- The hoop of a 24-inch unicycle wheel, holding the tyre and taking the pull of the spokes.
- Tyre: ISO 5775 44-507 with wire beads, at 3.5 bar. It needs bead seats of 507 mm diameter, 25 mm between the side walls, and a well deep enough to work the bead over the edge.
- Spokes: 28, evenly spaced, running alternately to either side. Their hub ends lie on a 31 mm radius, 33.6 mm from the middle plane and 77 degrees round from the nipple. Nipples have a 4 mm shank and a 7 mm head.
- Valve: 7.7 mm stem, clear of the spokes.
- Sleeve: an aluminium piece 2 mm thick and 35 mm long, which lies in the well opposite the valve, lines up the hoop's ends and backs their butt weld.
- Load: 2,500 N down through the hub. There is no rim brake.
- The whole vehicle may weigh 6 kg, so weight here matters.
- Wet roads.
- 20,000 a year, with little money for tools.

One section runs all the way round, which suits an extrusion: a single die instead of a set of forming rolls. In 6061 aluminium the section of about 175 mm² makes a 0.75 kg hoop; in steel it would weigh 2.2 kg.

The tyre standard sets the 507 mm seats and the 25 mm between the walls. The walls are 3.5 mm thick and rise 7 mm above the seats. Between the seats the well drops 6 mm, which gives the wire bead slack when the tyre is fitted. Its floor is 2.5 mm thick.

The 4.3 mm nipple holes are drilled along each spoke's own line, so the nipples do not bend the spokes, and are countersunk for the heads. The 8.5 mm valve hole lies midway between two nipples.

The bar is rolled soft, butt-welded and dressed, then aged to T6, which recovers part of the strength lost at the weld. Drilling and bright anodising follow.

The model, in CadQuery:

```python
"""Rim. Its ends are butt-welded over the sleeve, and the weld is dressed flush"""

from math import cos, radians, sin, tan
import cadquery as cq

RIM_W, RIM_TIP_R, RIM_FACE_R, RIM_RIDGE_R = 32, 260.5, 248.5, 245
SEAT_R, RIM_INSIDE, WELL_R, WELL_W, WELL_FLOOR = 507 / 2, 25, 247.5, 18, 9  # bead ledges and well of an ISO 5775 507 x 25 rim
VALVE_HOLE = 8.5
VALVE_TIP_R = 226
SPOKES = 28
CROSSINGS = 3
SPOKE_D = 2
SPOKE_LIE = 12
NIPPLE_HEAD_D = 7
NIPPLE_HOLE = 4.3
STEP = 360 / SPOKES
VALVE_ANGLE = -10 * STEP
FLANGE_T = 2.5
FLANGE_AT = 33
FLANGE_FLAT_R = 26.5
FLANGE_LEAN = 8
SPOKE_CIRCLE_R = 31


def turn(axis, angle):
    return cq.Location((0, 0, 0), axis, angle)


VALVE = turn((0, 0, 1), VALVE_ANGLE) * cq.Location((VALVE_TIP_R, 0, 0)) * turn((0, 1, 0), -90)  # z points to the axle
SPOKE_HOLE_AT = FLANGE_AT + FLANGE_T / 2 - (SPOKE_CIRCLE_R - FLANGE_FLAT_R) * tan(radians(FLANGE_LEAN))
FIRST_HOLE = cq.Vector(cos(radians(2 * CROSSINGS * STEP)), sin(radians(2 * CROSSINGS * STEP)), 0) * SPOKE_CIRCLE_R
SPOKE_SPAN = (cq.Vector(WELL_R, 0, 0) - FIRST_HOLE).Length
INNER, OUTER = -1, 1  # the face of its flange that a spoke's elbow lies on
WAYS = [(INNER, OUTER, OUTER, INNER)[k % 4] for k in range(SPOKES)]


def spoke_line(way):
    """(x, z) along a spoke as it is laced, from the middle of its hole: x toward its nipple, z outward."""
    elbow = way * (FLANGE_T + SPOKE_D) / 2
    lie = [(SPOKE_LIE, elbow)] if way == OUTER else []
    return [(0, -way * FLANGE_T / 2), (0, elbow), *lie, (SPOKE_SPAN, -SPOKE_HOLE_AT)]


def spoke_end(way):
    """The seat of a spoke's nipple: z runs out along the spoke."""
    (x0, z0), (x, z) = spoke_line(way)[-2:]
    return cq.Location(cq.Plane((x, 0, z), (0, 1, 0), (x - x0, 0, z - z0)))


def spoke_place(k):
    side, hole = (1, -1)[k % 2], cq.Vector(FIRST_HOLE.x, -WAYS[k] * FIRST_HOLE.y, 0)
    plane = cq.Plane(hole + cq.Vector(0, 0, side * SPOKE_HOLE_AT), cq.Vector(WELL_R, 0, 0) - hole, (0, 0, side))
    return turn((0, 0, 1), (k - 0.5) * STEP) * cq.Location(plane)


LACING = [spoke_place(k) for k in range(SPOKES)]
NIPPLES = [place * spoke_end(way) for place, way in zip(LACING, WAYS)]


def rim_section():
    half = [(RIM_RIDGE_R, 6), (RIM_FACE_R, 10), (RIM_FACE_R, RIM_W / 2), (RIM_TIP_R, RIM_W / 2),
            (RIM_TIP_R, RIM_INSIDE / 2), (SEAT_R, RIM_INSIDE / 2), (SEAT_R, WELL_W / 2), (WELL_R, WELL_FLOOR / 2)]
    section = cq.Sketch().polygon([*half, *[(r, -z) for r, z in half[::-1]], half[0]])
    for r, radius in ((RIM_RIDGE_R, 6), (RIM_FACE_R, 3.5), (RIM_TIP_R, 1.6)):
        corners = cq.selectors.BoxSelector((r - 0.01, -RIM_W, -1), (r + 0.01, RIM_W, 1))
        section = section.reset().vertices(corners).fillet(radius)
    return section.reset()


rim = cq.Workplane("XZ").placeSketch(rim_section()).revolve(360, (0, 0, 0), (0, 1, 0))
rim = (
    rim.copyWorkplane(cq.Workplane("XY"))
    .pushPoints([nipple * cq.Location((0, 0, 1)) for nipple in NIPPLES])
    .cskHole(NIPPLE_HOLE, NIPPLE_HEAD_D + 2, 90, 6)
    .pushPoints([VALVE])
    .hole(VALVE_HOLE, SEAT_R - VALVE_TIP_R)
)

result = rim
```
